- Job: moving plate of a level slide in a probe positioner; travels ±10 mm along x and carries the top plate.
- Datum: centre; lower edge at z = 0.
- Ways: two rails 5.5 × 6 × 60, four M2 screws each at 15 pitch; backs at y ±25, seats at z 5.5, raceways facing inward. One rail needs 120 N of adjustable side preload.
- Between them: fixed ribs within y ±13 and, against them, two fixed rails out to y ±18.5, all up to z 5.5.
- Above: a plate 60 mm wide, on four M4 screws on a 50 square that project 5 down.
- Side y −30: a push block on M2.5 screws at x 4 and 12, z 3.3. It brings 23 N, 8.5 outside the side, at z 9.5.
- From below: two 2 mm spring posts at x 27.5, y ±8.25; a 2.5 mm stop pin at x 0.25; a stop block 10.5 wide at the −x end, with an M2 screw at x −27.
- Yearly need: 400.

This table has to hold two rails parallel while it is pushed from one side, so it is a solid plate of steel C45, 60 × 60 × 14.5 mm, milled and then ground on its rail seats.

A channel 39 mm wide and 6 mm deep clears the fixed ribs by 0.5 mm. Beside it the rail seats run out at both ends, so a wheel can pass straight through.

The skirts outside the rails are about 5 mm thick, with six M2.5 threads a side, 8 mm apart. On one side set screws press the rail; that shoulder stands back 0.2 mm to give it room to move. On the other side, two of the threads take the push block.

The height comes from the M4 threads. Their drill goes 7.6 mm deep and leaves 1.4 mm over the rail seat. A slot 10.8 mm wide and 0.5 mm deep keeps the stop block square.

The part in CadQuery (millimetres):

```python
"""Y table."""

import cadquery as cq

# ISO 4762 sizes: diameter and pitch
M2 = (2, 0.4)
M2_5 = (2.5, 0.45)
M4 = (4, 0.7)
EDGE = 0.3
CORNER = 0.5
STAGE = 60
HALF = STAGE / 2
MOUNT = 25  # stack joints: four M4 on a square of 50
MOUNT_THREAD = 6.2
GAP = 0.5
WAY_Y = 19
WAY_GAP = 1
RAIL_W, RAIL_H = 5.5, 6
TABLE_SEAT_Z = RAIL_H - GAP
CHANNEL_Y = WAY_Y + WAY_GAP / 2
TABLE_SHOULDER_Y = CHANNEL_Y + RAIL_W
PRELOAD_GAP = 0.2  # behind the adjustable rail
RAIL_HOLES = 4
RAIL_HOLE_PITCH = 15
RAIL_SCREW_Y = 2.5
RAIL_THREAD = 2.7
SIDE_PITCH = 8
TABLE_SIDE_HOLES, TABLE_SIDE_Z = 6, 3.3
BLOCK_SLOT_W, BLOCK_SLOT_DEPTH = 10.8, 0.5
BLOCK_THREAD = 4
OVERRUN = 0.5  # the stop toward +x lies this far beyond the travel, so that it never takes the push block's thrust
PIN_D = 2.5
PIN_SEAT_D = 2.48
POST_D = 2
SPRING_SPAN, SPRING_Y = 52.5, 8.25

HEIGHT = 21
FLANGE = 6
TRAVEL = 20
AHEAD = 10  # the part of the travel that lies toward +x
BLOCK_L = 6
BLOCK_SCREW = 3  # from the table's end
BASE_POST_X = -25

TABLE_H = HEIGHT - FLANGE - GAP
TABLE_POST_X = BASE_POST_X + SPRING_SPAN
BASE_PIN_X = -HALF + BLOCK_L + AHEAD + OVERRUN + PIN_D / 2
TABLE_PIN_X = BASE_PIN_X + PIN_D + TRAVEL - AHEAD
BLOCK_SEAT_Z = RAIL_H + BLOCK_SLOT_DEPTH

SIDES = (-1, 1)
MOUNTS = [(i * MOUNT, j * MOUNT) for i in SIDES for j in SIDES]
ON_FLOOR = (True, True, False)


def row(count, pitch):
    return [(k - (count - 1) / 2) * pitch for k in range(count)]


def drills(z, points, d, depth):
    """Cylinders from the height z; a negative depth goes down."""
    return cq.Workplane("XY", origin=(0, 0, z)).pushPoints(points).circle(d / 2).extrude(depth)


def tapped(body, z, points, size, depth, way):
    """Blind threads; the tap drill goes two pitches deeper."""
    d, pitch = size
    return body.cut(drills(z, points, d, way * depth)).cut(
        drills(z, points, d - pitch, way * (depth + 2 * pitch))
    )


TABLE_RAIL_HOLES = [
    (x, side * (TABLE_SHOULDER_Y - RAIL_SCREW_Y)) for side in SIDES for x in row(RAIL_HOLES, RAIL_HOLE_PITCH)
]

# on the face that takes the ways only the long edges are broken
table = (
    cq.Workplane("XY")
    .box(STAGE, STAGE, TABLE_H, centered=ON_FLOOR)
    .edges("|Z").chamfer(CORNER)
    .faces("<Z").edges("|X").chamfer(EDGE)
    .faces(">Z").edges().chamfer(EDGE)
)

# the ways, with room for the preload on one side, and the slot for the block
table = (
    table
    .cut(cq.Workplane("XY").box(STAGE, 2 * CHANNEL_Y, RAIL_H, centered=ON_FLOOR))
    .cut(
        cq.Workplane("XY", origin=(0, PRELOAD_GAP / 2, 0))
        .box(STAGE, 2 * TABLE_SHOULDER_Y + PRELOAD_GAP, TABLE_SEAT_Z, centered=ON_FLOOR)
    )
    .cut(
        cq.Workplane("XY", origin=(0, 0, RAIL_H))
        .box(STAGE, BLOCK_SLOT_W, BLOCK_SLOT_DEPTH, centered=ON_FLOOR)
    )
)

# side holes, through both skirts
table = table.cut(
    cq.Workplane("XZ")
    .pushPoints([(x, TABLE_SIDE_Z) for x in row(TABLE_SIDE_HOLES, SIDE_PITCH)])
    .circle(M2_5[0] / 2)
    .extrude(HALF, both=True)
)

table = tapped(table, TABLE_SEAT_Z, TABLE_RAIL_HOLES, M2, RAIL_THREAD, 1)

# stop pin and spring posts
table = table.cut(drills(TABLE_H, [(TABLE_PIN_X, 0)], PIN_SEAT_D, -TABLE_H))
table = table.cut(drills(TABLE_H, [(TABLE_POST_X, side * SPRING_Y) for side in SIDES], POST_D, -TABLE_H))

table = tapped(table, TABLE_H, MOUNTS, M4, MOUNT_THREAD, -1)
table = tapped(table, BLOCK_SEAT_Z, [(BLOCK_SCREW - HALF, 0)], M2, BLOCK_THREAD, 1)

result = table
```
